Design the piece that takes the motor screws' heads under each arm of a small quadcopter.

- The motor stands on top of an 8 mm thick laminate arm. Its four M3 screws have a nylon locking patch and come up from below, on a cross of 16 and 19 mm at 45° to the arm. The motor's threads are 4.8 mm deep.
- The arm ends in a round pad of 26 mm diameter, centred on the motor. An 8 mm relief through the pad's middle must stay open.
- A 2 mm plastic sheet covers the arm's underside and stops 13.5 mm inboard of the motor's axis. The two should lie flush.
- The motor lifts with 9 N and twists with up to 0.095 N m, and it vibrates. The screws must stay tight in damp air.
- 100 are needed a year.

Thrust is only 9 N over four screws, so strength doesn't settle this piece. Lasting clamp does. Metal doesn't creep under the screw heads as plastic would, and it spreads their load over the laminate.

I rout it from 2 mm 7075 sheet, flush with the neighbouring cover. An M3 × 14 screw then passes 2 mm of plate and 8 mm of arm, and has 4 mm left for the motor's 4.8 mm thread. There its locking patch keeps it from shaking loose, which the plate alone can't do.

The outline repeats the arm's pad and starts 13 mm inboard of the motor's axis, which leaves a 0.5 mm gap to the cover. Four 3.4 mm holes take the screws, and an 8 mm hole continues the relief. The plate is tumbled to take off its burrs, and anodised against the damp.

The model, in build123d:

```python
"""Motor plate. Carries the cover's outline on under the motor; the motor's axis is z."""

from build123d import *

M3_CLEAR = 3.4
COVER_T = 2
CREASE = 30
ARM_ANGLE, MOTOR_R = 49, 130
ARM_ANGLES = (180 + ARM_ANGLE, -ARM_ANGLE, ARM_ANGLE, 180 - ARM_ANGLE)  # near left, near right, far right, far left
ARM_ROOT_W, ARM_TIP_W, PAD_D = 22, 17, 26
BODY_L, BODY_W, LOBE_W, LOBE_Y, FRAME_FILLET = 76, 58, 24, 48, 4  # the lobe carries the downward rangefinder; the far side has none
PLATE_FROM = 117
MOTOR_CROSS, MOTOR_RELIEF = (16, 19), 8  # the standard foot of 22 mm outrunners


def polar(r, angle):
    return Vector(r, 0).rotate(Axis.Z, angle)


MOTOR_HOLES = [polar(MOTOR_CROSS[k % 2] / 2, 45 + 90 * k) for k in range(4)]
PAD_HOLES = [*((p, M3_CLEAR) for p in MOTOR_HOLES), (Vector(), MOTOR_RELIEF)]


def frame_outline():
    with BuildSketch() as plan:
        Rectangle(BODY_L, BODY_W)
        RectangleRounded(LOBE_W, LOBE_Y, 6, align=(Align.CENTER, Align.MAX))
        for angle in ARM_ANGLES:
            with Locations(Rot(0, 0, angle)):
                Polygon((0, -ARM_ROOT_W / 2), (MOTOR_R, -ARM_TIP_W / 2), (MOTOR_R, ARM_TIP_W / 2), (0, ARM_ROOT_W / 2), align=None)
                with Locations((MOTOR_R, 0)):
                    Circle(PAD_D / 2)
        fillet([v for v in plan.vertices() if 1 < abs(v.Y) < CREASE + 3 or abs(v.Y) > LOBE_Y + 1], FRAME_FILLET)
    return plan.sketch


outline = frame_outline().rotate(Axis.Z, -ARM_ANGLE).translate((-MOTOR_R, 0))
with BuildPart() as plate:
    with BuildSketch():
        add(outline)
        with Locations((PLATE_FROM - MOTOR_R, 0)):
            Rectangle(2 * PAD_D, 2 * PAD_D, align=(Align.MIN, Align.CENTER), mode=Mode.INTERSECT)
        for point, d in PAD_HOLES:
            with Locations(point):
                Circle(d / 2, mode=Mode.SUBTRACT)
    extrude(amount=COVER_T)

result = plate.part
```
